- Presses a ball bearing on a 1.75 mm filament, so that a knurled wheel can drive it. A thumb must be able to release it.
- Datum: the filament's axis is y 0; z runs up from the feeder body's underside.
- The wheel's surface is at y 0.7, z 16.
- Bearing 3 x 10 x 4 mm, axis at y -5.5, z 16, on a 3 mm pin 8 mm long.
- Pivot: a 3 mm pin held in the body, at y -8, z 27.
- A coil spring, 5.5 mm across, stands on the body at y -2.2, z 37. It is 10 mm long without filament and pushes toward -y, with 45 N once filament is in.
- The lever works in a slot 8.4 mm wide, z 9 to 42.4, floor at y -3. Between z 9.5 and 22.5 a step at y -2 must stop it when there is no filament. An opening 5 mm wide in the middle of the step lets the bearing through to the filament. The body's front is at y -13.
- The bearing needs about 40 N on the filament.
- 600 a year.

The spring acts 10 mm above the pivot and the bearing 11 mm below it, so 45 N becomes 41 N on the filament.

The lever is 8 mm wide, 0.2 mm clear on each side of the slot. A 4.4 mm slot takes the bearing and leaves two cheeks of 1.8 mm. Their noses end at y -2 and rest on the step, while the bearing stands 1.5 mm further out. Above the pivot the arm leans outward to y -15.2, which is 2.2 mm proud of the body, where a thumb presses it against the spring. A pocket 1 mm deep keeps the spring in place.

The cheeks are the weakest section. At the top of their slot they see 41 x 5.6 = 230 N mm, about 8 MPa, so 6061 aluminium is ample. The bearing's pin is pressed into 2.98 mm holes, and the pivot hole is 3.1 mm, so the lever turns freely. I mill it from plate in four set-ups, then tumble it, because a thumb touches it.

The part in build123d (millimetres):

```python
"""Feeder lever. Its idler presses the filament on the wheel; a thumb on its upper end opens it."""

from build123d import *

IDLER_AT = (-5.5, 16)
PIVOT_AT = (-8, 27)
SPRING_AT = (-2.2, 37)
LEVER_W = 8
LEVER_STOP = -2
SPRING_D = 5.5
SPRING_FITTED = 10
UP = (0, 0, 1)
RIGHT = (1, 0, 0)
BACK = (0, 1, 0)
FRONT = (0, -1, 0)
CUT = Mode.SUBTRACT


def at(point, up=UP):
    """The place at a point whose z axis points along up."""
    return Location(Plane(tuple(point), z_dir=up))


def about(size, middle=0):
    return middle - size / 2, middle + size / 2


def block(x, y, z, mode=Mode.ADD):
    with Locations((min(x), min(y), min(z))):
        Box(abs(x[1] - x[0]), abs(y[1] - y[0]), abs(z[1] - z[0]), align=Align.MIN, mode=mode)


def boss(points, way, d, length, mode=Mode.ADD):
    with Locations(*[at(p, way) for p in points]):
        Cylinder(d / 2, length, align=(Align.CENTER, Align.CENTER, Align.MIN), mode=mode)


def drill(points, way, d, depth):
    boss(points, way, d, depth, CUT)


def outline(points):
    return Face(Wire.make_polygon(points)) if sum(a[0] * b[1] - a[1] * b[0] for a, b in zip(points, points[1:] + points[:1])) > 0 else outline(points[::-1])


def push(face, axis, span, mode=Mode.ADD):
    """Extrudes a flat face along an axis. Its two coordinates are the other two axes, in order."""
    plane, way = {"x": (Plane.YZ, RIGHT), "y": (Plane.XZ, BACK), "z": (Plane.XY, UP)}[axis]
    extrude(Pos(Vector(way) * min(span)) * (plane * face), amount=abs(span[1] - span[0]), dir=way, mode=mode)


h, back = LEVER_W / 2, SPRING_AT[0] - SPRING_FITTED + 1
with BuildPart() as part:
    push(outline([(LEVER_STOP, 14.5), (LEVER_STOP, 17.5), (-3.5, 21), (-3.5, 29), (back, 33.5), (back, 40.5), (back - 4, 40.5), (back - 4, 31), (-10.5, 24), (-10, 13.5), (-7.5, 11.5), (-4, 11.5)]), "x", (-h, h))
    block(about(4.4), (-20, 0), (10, IDLER_AT[1] + 5.6), CUT)
    drill([(-h, *IDLER_AT)], RIGHT, 2.98, LEVER_W)
    drill([(-h, *PIVOT_AT)], RIGHT, 3.1, LEVER_W)
    drill([(0, back, SPRING_AT[1])], FRONT, SPRING_D + 0.4, 1)

result = part.part
```
